A swing damper in a prosthetic knee ends in a small eye, which must stay in the middle of a much wider frame.

Datum: the middle of the eye.
- The frame's cheeks have their inner faces 18 mm to each side.
- A 6 mm pin runs across, from cheek to cheek.
- The eye holds a spherical plain bearing. Its ball is 6 mm wide, with side faces 8 mm across; the ring round it tilts a few degrees and must stay free.
- One part goes on each side and keeps the ball from wandering. It bears only light side forces.
- Total play should be about 0.1 mm.
- Damp and sweat get in.

400 a year, two to a knee.

The space on each side runs from the ball's face at 3 mm to the cheek at 18 mm. A plain sleeve 14.95 mm long fills it and leaves 0.05 mm a side.

Its outside is 8 mm, the same as the ball's side face. With its edges broken it bears on that face out to 7.6 mm, enough for light side forces, and doesn't reach the ring, which can tilt freely. A bore of 6.1 mm slides over the pin and leaves a wall of 0.95 mm, ample for a part that only locates.

Turning from 303 stainless bar gives the length, both faces and the bore in one clamping, and needs no coating against damp. The outer edges are broken by 0.2 mm.

CAD program (CadQuery, mm):

```python
"""Foot spacer."""

import cadquery as cq

EDGE = 0.3
END_PLAY = 0.1
FORK_HALF = 18
GE6 = (6, 14, 6, 4, 10)
SPACER_WALL = 1


def ring_profile(bore, d, z0, z1, edge=EDGE):
    """A ring with its outer edges broken."""
    return [(bore / 2, z0), (d / 2 - edge, z0), (d / 2, z0 + edge), (d / 2, z1 - edge), (d / 2 - edge, z1), (bore / 2, z1)]


def spacer_profile(bearing, gap):
    """A sleeve from a bearing's ball to the cheek at gap from its middle."""
    return ring_profile(bearing[0] + 0.1, bearing[0] + 2 * SPACER_WALL, bearing[2] / 2, gap - END_PLAY / 2, 0.2)


profile = spacer_profile(GE6, FORK_HALF)

result = cq.Workplane("XZ").polyline(profile).close().revolve(360, (0, 0, 0), (0, 1, 0))
```
